Under a drone's nose a camera ball hangs from an arm that passes through the belly. A collar has to finish the raw hole and give it a level lower rim.
- Datum: the arm's vertical turning axis, at the level of the rim.
- The belly skin has a 100 mm hole on this axis. On the centre line its surface lies 8 above the rim level at the axis, 19 above it 62 mm ahead, and only 0.83 above it 62 mm behind.
- At rim level the arm sweeps a circle of 84. It hangs on soft mounts and must be free to sway 6 mm any way.
- Nothing may hang below the rim level, because the ball turns there.
- Loads: air flow and knocks from grass.
- Quantity: 120 a year.

The sway decides the bore: 84 plus 6 on each side is 96, and I take 99. That leaves 7.5 mm around the arm and still hides the edge of the 100 mm hole.

The collar is 124 across, so it bonds to the skin well outside the hole. Its top follows the belly with a 0.18 glue gap, so its height runs from about 19 mm in front to under 1 mm behind. No simple cutter makes that top face, and at 120 a year a mould wouldn't pay, so it is printed in PA12 and painted.

A solid ring would be needlessly heavy in front. I leave an outer wall, an inner wall and a floor, each 2.5 mm thick, open toward the skin. Both walls meet the belly and are glued there, and the open side lets loose powder out. Behind, where the collar is lower than 2.5 mm, there are no walls: the floor itself is glued to the belly, and it thins to about 0.65 mm at the outer edge. That edge is delicate until it is glued down.

The part in CadQuery (millimetres):

```python
"""Turret collar, in the fuselage's frame: x points forward, the arm's axis stands at x = 551, y = 0, and the rim lies at z = -90."""

import math
import cadquery as cq

RIM = 0.09  # half of the bond line between two half skins
BOND = 0.18  # bond line between a skin and what lies in it
LEAN = 0.04  # draft of a full section at its rim
HULL_ROWS = (  # x, half width, height, depth, fullness above, fullness below
    (-520, 43, 46, 43, 2.2, 2.2), (-450, 63, 62, 57, 2.4, 2.6), (-350, 87, 88, 77, 2.6, 3.0), (-250, 106, 115, 94, 2.7, 3.1),
    (-150, 121, 135, 103, 2.8, 3.2), (50, 136, 151, 106, 2.8, 3.3), (230, 139, 158, 102, 2.8, 3.3), (380, 131, 154, 97, 2.8, 3.3),
    (520, 110, 135, 86, 2.6, 3.1), (650, 76, 98, 63, 2.3, 2.6), (740, 43, 53, 37, 2.1, 2.2), (770, 26, 30, 24, 2, 2), (790, 12, 12, 12, 2, 2))
BALL_X = 551
COLLAR_D, COLLAR_BORE, COLLAR_Z = 124, 100, -90  # the bore leaves the arm room to sway on the gel mounts


def blend(rows, x):
    """The row at x, on curves that never overshoot the given rows and run on straight past the ends."""
    rates = [[(v - u) / (b[0] - a[0]) for u, v in zip(a, b)] for a, b in zip(rows, rows[1:])]
    slopes = [rates[0], *([2 * p * q / (p + q) if p * q > 0 else 0 for p, q in zip(a, b)] for a, b in zip(rates, rates[1:])), rates[-1]]
    k = min(max(sum(row[0] <= x for row in rows) - 1, 0), len(rows) - 2)
    step = rows[k + 1][0] - rows[k][0]
    t = (x - rows[k][0]) / step
    if not 0 <= t <= 1:
        return [u + rate * t * step for u, rate in zip(rows[k], rates[k])]
    return [(1 + 2 * t) * (1 - t) ** 2 * a + t * (1 - t) ** 2 * step * p + t * t * (3 - 2 * t) * b + t * t * (t - 1) * step * q
            for a, b, p, q in zip(rows[k], rows[k + 1], slopes[k], slopes[k + 1])]


def sounding(rows, x, y, z):
    """How deep a point lies under the body's surface, and the way out."""
    def level(x, y, rise):
        _, half, above, below, full_above, full_below = blend(rows, x)
        high, n = (above, full_above) if z >= 0 else (below, full_below)
        return ((abs(y) / (half - LEAN * (n - 2) * min(rise, high))) ** n + (rise / high) ** n) ** (1 / n)

    e, rise = 0.01, abs(z)
    here = level(x, y, rise)
    out = ((level(x + e, y, rise) - level(x - e, y, rise)) / 2, (level(x, y + e, rise) - level(x, y - e, rise)) / 2, math.copysign(level(x, y, rise + e) - here, z))
    size = math.hypot(*out)
    return (1 - here) * e / size, tuple(v / size for v in out)


def reach(rows, start, way, inset=0):
    """Where a ray from inside the body comes to inset under its surface."""
    near, far = 0, 200 / math.hypot(*way)
    for _ in range(19):
        middle = (near + far) / 2
        point = tuple(s + w * middle for s, w in zip(start, way))
        near, far = (middle, far) if sounding(rows, *point)[0] > inset else (near, middle)
    return point


def arch(rows, x, side, inset=0, count=12):
    """Points (y, z) of the half section above (side 1) or below (-1), from left to right."""
    row = blend(rows, x)
    turns = [k * math.pi / 2 / count for k in range(count + 1)]
    left = [reach(rows, (x, 0, side * RIM), (0, row[1] * math.cos(t), side * row[2 if side > 0 else 3] * math.sin(t)), inset)[1:] for t in turns]
    return left + [(-y, z) for y, z in left[-2::-1]]


def curve(points):
    return cq.Edge.makeSpline([cq.Vector(*p) for p in points], parameters=list(range(len(points))))


def half_wire(points):
    """A half section through 3D points, closed along its rim."""
    a, b = cq.Vector(*points[0]), cq.Vector(*points[-1])
    return cq.Wire.assembleEdges([curve(points), cq.Edge.makeLine(b, a)])


def stations(rows, x0, x1):
    """Places for the sections of a loft; they stand closer where the shape changes fast."""
    fine = [blend(rows, x0 + (x1 - x0) * k / 800) for k in range(801)]
    run = [0]
    for a, b in zip(fine, fine[1:]):
        run.append(run[-1] + math.hypot(b[0] - a[0], 3 * (b[1] - a[1]), 3 * (b[2] - a[2])))
    count = max(round(run[-1] / (14 + max(row[1] for row in rows) / 8)), 6)
    places = []
    for k in range(count):
        mark = run[-1] * k / count
        n = sum(r <= mark for r in run) - 1
        places.append(x0 + (x1 - x0) * (n + (mark - run[n]) / (run[n + 1] - run[n])) / 800)
    return [*places, x1]


def half_body(rows, side, x0, x1, inset=0):
    """The upper or lower half of a solid body from x0 to x1."""
    return cq.Solid.makeLoft([half_wire([(x, y, z) for y, z in arch(rows, x, side, inset)]) for x in stations(rows, x0, x1)])


groove = (
    cq.Workplane("XY", origin=(BALL_X, 0, COLLAR_Z + 2.5))
    .circle(COLLAR_D / 2 - 2.5)
    .circle(COLLAR_BORE / 2 + 2)
    .extrude(45)
)
hull = cq.Workplane(obj=half_body(HULL_ROWS, -1, BALL_X - COLLAR_D, BALL_X + COLLAR_D, -BOND))

collar = (
    cq.Workplane("XY", origin=(BALL_X, 0, COLLAR_Z))
    .circle(COLLAR_D / 2)
    .circle(COLLAR_BORE / 2 - 0.5)
    .extrude(45)
    .cut(groove)
    .cut(hull)
)

result = collar
```
